Needed: the spinning shell of a small outrunner motor, which joins magnet ring, shaft and propeller. Sizes in mm, heights from the arm's face on the motor axis.
- Steel magnet ring, 18.64 across, pressed in from below, from 2.7 to 8.5.
- Shaft: 2.02 where it is pressed in, with a collar that stops at height 10.
- Coil tops stand at 9.3.
- Propeller hub, 10.2 across, seats at 13.3. Two M2 screws, 5 apart, reach 3 below that.
- It turns at up to 45,900 rpm and carries 34 mN·m at peak.
- The coils are cooled only by air drawn through the motor.
- Low weight and true running matter most.
- 12,000 a year.

True running settles the method. The ring seat and shaft bore are turned in one chucking from 6061-T6 bar, so they share an axis. The dome is turned next, then windows and threads are milled.

The skirt is 21 mm across at its widest, with 1.2 mm of wall outside the ring, and a shoulder at 8.5 mm stops the ring. The crown runs from 10 to 13.3 mm, which gives the shaft 3.3 mm of bore, gives the screws their full 3 mm of thread, and clears the coils by 0.7 mm.

Six wide windows and six slits let air through the dome. They leave twelve spokes about 0.7 mm wide. Peak torque puts 34 / 5.7 = 6 N on them all together, or 0.5 N each. The thin spot is the crown: only 0.5 mm of metal lies between each M2 thread and the shaft bore. The screw pitch and the shaft fix that, so the screws need a controlled torque.

CAD program (CadQuery, mm):

```python
"""Bell."""

import math
import cadquery as cq

M2 = 2
CORNER_R = 0.8
BEARING_BORE = 2
MAGNET_R = 7.7
RING_OD = 18.6
RING_TOP = 8.5
BELL_D, BELL_Z, BELL_CEILING, BELL_TOP, BELL_SEAT_D = 21, 2.5, 10, 13.3, 8.6
BELL_WINDOWS, WINDOW_IN, WINDOW_OUT, SLIT_W = 6, 5.7, 7.9, 1.6
BORE_LEAD = 0.15
PROP_SCREWS = 5


def polar(r, angle):
    return r * math.cos(math.radians(angle)), r * math.sin(math.radians(angle))


BELL_OUTSIDE = [((10, BELL_Z), 10), ((BELL_D / 2, 5.6), 0), ((BELL_D / 2, 6.8), 5.7), ((8.4, 11.3), 9), ((BELL_SEAT_D / 2 + 0.3, BELL_TOP - 0.3), 0), ((BELL_SEAT_D / 2, BELL_TOP), 0)]  # point, radius to the next
BELL_INSIDE = [(6.8, BELL_CEILING), (MAGNET_R + 0.3, RING_TOP), (RING_OD / 2, RING_TOP), (RING_OD / 2, BELL_Z + 0.2), (RING_OD / 2 + 0.2, BELL_Z)]
PROP_HOLES = [(PROP_SCREWS / 2, 0), (-PROP_SCREWS / 2, 0)]


def bell_windows():
    """A wide window about 30 degrees, and the slit about 0 degrees."""
    corner = lambda r, angle: polar(r, 180 / BELL_WINDOWS + angle)
    plane = cq.Workplane("XY", origin=(0, 0, RING_TOP))
    wide = (
        plane.moveTo(*corner(WINDOW_IN, 6))
        .lineTo(*corner(WINDOW_IN, -6))
        .lineTo(*corner(WINDOW_OUT, -13))
        .threePointArc(corner(WINDOW_OUT, 0), corner(WINDOW_OUT, 13))
        .close()
        .offset2D(CORNER_R)
        .extrude(BELL_TOP)
    )
    slit = (
        plane.center((WINDOW_IN + WINDOW_OUT) / 2, 0)
        .slot2D(WINDOW_OUT - WINDOW_IN + SLIT_W, SLIT_W)
        .extrude(BELL_TOP)
    )
    return wide, slit


profile = cq.Workplane("XZ").moveTo(*BELL_OUTSIDE[0][0])
for (_, r), (b, _) in zip(BELL_OUTSIDE, BELL_OUTSIDE[1:]):
    profile = profile.radiusArc(b, -r) if r else profile.lineTo(*b)
bore = BEARING_BORE / 2
for point in [(bore, BELL_TOP), (bore, BELL_CEILING + BORE_LEAD), (bore + BORE_LEAD, BELL_CEILING), *BELL_INSIDE]:
    profile = profile.lineTo(*point)
bell = profile.close().revolve(360, (0, 0, 0), (0, 1, 0))

for window in bell_windows():
    for k in range(BELL_WINDOWS):
        bell = bell.cut(window.rotate((0, 0, 0), (0, 0, 1), k * 360 / BELL_WINDOWS))

bell = bell.cut(
    cq.Workplane("XY", origin=(0, 0, RING_TOP))
    .pushPoints(PROP_HOLES)
    .circle(M2 / 2)
    .extrude(BELL_TOP)
)

result = bell
```
